Six screws hold a charger's control box together. They sit at the bottom of deep wells in its back, inside the seam's seal, so water in a well could reach the electronics. Each well needs a stopper.

- Well: 8.2 mm across at its mouth, narrowing by 1° a side. The screw's head lies 24.6 mm down.
- Round the mouth is a counterbore, 10.9 mm across and 1 mm deep.
- The box is dragged over the ground by its cables, so nothing may stand out from its back.
- Protection is IP65, from −30 to +50 °C outside and up to 80 °C in the box.
- The stopper is fitted by hand and must come out again for repairs.
- With six in each charger, 120,000 are needed a year.

Repairs rule out glue, so the plug has to seal by its own squeeze. I mould it in silicone, which stays elastic in frost and at 80 °C.

One ring does the sealing. It is 9.5 mm across and sits about 3.5 mm deep, where the well measures 8.1 mm, so it is squeezed by 0.7 mm all round. The stem above it is only 8 mm across. That keeps it clear of the well and the push by hand light. Below the ring the plug tapers to 7.4 mm, which finds the well and leads the ring in.

The head is 10.6 mm across and 1 mm thick. It stops on the counterbore's shoulder, so each plug goes in to the same depth, and it ends flush, where the ground can't catch it.

The mould parts at the outer face, so no flash crosses the sealing ring.

The part in CadQuery (millimetres):

```python
"""Screw plug."""

import cadquery as cq

WELL_D = 8.2
PLUG_H = 5
PLUG_HEAD_D = 10.6
PLUG_HEAD_T = 1

r, crest = WELL_D / 2 - 0.1, WELL_D / 2 + 0.65

result = (
    cq.Workplane("XZ")
    .polyline([
        (0, 0),
        (PLUG_HEAD_D / 2, 0),
        (PLUG_HEAD_D / 2, PLUG_HEAD_T),
        (r, PLUG_HEAD_T),
        (r, 2),
        (crest, 3.2),
        (crest, 3.8),
        (r - 0.3, PLUG_H),
        (0, PLUG_H),
    ])
    .close()
    .revolve(360, (0, 0, 0), (0, 1, 0))
)
```
